Close a horizontal CF40 port with this part, which also joins an electron beam source's drive frame, bellows and hollow stem. Measured outward from the sealing face, the stem (33.95 mm outside, 22 mm bore) ends at 6 mm; the frame's plate lies at 12.7 mm, with a 40 mm bore, 12.5 mm holes round the port bolts and three 4.5 mm holes midway between them on the same 58.7 mm circle; and an edge-welded bellows, 38 mm outside and 22 mm inside, ends at 16.7 mm. The plate is slid on over the bellows, an 18 mm tube moves through the middle with the bellows pumped round it, the stem carries 30 N acting 296 mm inside the sealing face, and all 40 a year must hold 3e-11 mbar after a bake at 230 °C.

Two sides of this part seal the vacuum, so it is turned from 304L, which bears the bake and welds to both stem and bellows. The port side follows CF40: 70 mm outside, six 6.7 mm holes, and a 41.9 mm knife edge whose tip lies 0.65 mm below the face, where a bench can't dent it. The edge is cut after the stem is welded in, because that weld is only 4 mm away and would distort it.

The stem stands in a socket 4.8 mm deep, which holds it square under 30 N x 297 mm = 8.9 N·m. The 22 mm bore leaves 2 mm round the moving tube for pumping.

At the back, a 39.95 mm spigot centres the frame's plate. Beyond it is a 38 mm rim, small enough for the plate to pass. The rim is 0.5 mm thick with a groove behind it, so the weld's heat stays at the thin bellows edge. Three blind M4 holes take the plate.

CAD program (CadQuery, mm):

```python
"""Flange. z = 0 is the face that the frame's plate lies on; z runs toward the port, with the sealing face at z = 12.7."""

from math import radians, tan
import cadquery as cq

PITCH = {3: 0.5, 4: 0.7, 5: 0.8, 6: 1, 12: 1}
PLAY = 0.05
CF_D, CF_T, CF_CIRCLE, CF_HOLE = 70, 12.7, 58.7, 6.7  # CF40 flange with its knife edge
CF_RECESS, KNIFE_D, KNIFE_DEPTH, KNIFE_ANGLE, CF_FLOOR = 48.3, 41.9, 0.65, 20, 1.2
SPIGOT_D, SPIGOT_L, STEM_SOCKET = 40, 4, 6
STEM_D = 34
BELLOWS_D = 38
BELLOWS_BORE = 22
RIM_T, RELIEF_W, RELIEF_D = 0.5, 1.5, 35  # the thin rim that the bellows is welded to


def weld_rim(z, s):
    """A thin rim on the end face at z, with a relief behind it."""
    return [(BELLOWS_D / 2, z), (BELLOWS_D / 2, z + s * RIM_T), (RELIEF_D / 2, z + s * RIM_T), (RELIEF_D / 2, z + s * (RIM_T + RELIEF_W))]


KNIFE = [(CF_RECESS / 2, CF_T), (CF_RECESS / 2, CF_T - KNIFE_DEPTH - (CF_RECESS - KNIFE_D) / 2 * tan(radians(KNIFE_ANGLE))),
         (KNIFE_D / 2, CF_T - KNIFE_DEPTH), (KNIFE_D / 2 - (CF_FLOOR - KNIFE_DEPTH) * tan(radians(KNIFE_ANGLE)), CF_T - CF_FLOOR)]
FLANGE_RIM = weld_rim(-SPIGOT_L, 1)
FLANGE_OUT = [((SPIGOT_D - PLAY) / 2, FLANGE_RIM[-1][1]), ((SPIGOT_D - PLAY) / 2, 0),
              (CF_D / 2 - 0.5, 0), (CF_D / 2, 0.5), (CF_D / 2, CF_T - 0.5), (CF_D / 2 - 0.5, CF_T)]
FLANGE_IN = [(STEM_D / 2, CF_T - CF_FLOOR), (STEM_D / 2, CF_T - STEM_SOCKET), (BELLOWS_BORE / 2, CF_T - STEM_SOCKET), (BELLOWS_BORE / 2, -SPIGOT_L)]
profile = FLANGE_RIM + FLANGE_OUT + KNIFE + FLANGE_IN

# port bolts
bolts = cq.Workplane("XY").polarArray(CF_CIRCLE / 2, 0, 360, 6).circle(CF_HOLE / 2).extrude(CF_T)

# plate screws: M4, 8 deep in thread, with the core drilled two pitches deeper
screws = cq.Workplane("XY").polarArray(CF_CIRCLE / 2, 90, 360, 3).circle(4 / 2).extrude(8)
cores = cq.Workplane("XY").polarArray(CF_CIRCLE / 2, 90, 360, 3).circle((4 - PITCH[4]) / 2).extrude(8 + 2 * PITCH[4])

result = (
    cq.Workplane("XZ")
    .polyline(profile)
    .close()
    .revolve(360, (0, 0, 0), (0, 1, 0))
    .cut(bolts)
    .cut(screws)
    .cut(cores)
)
```
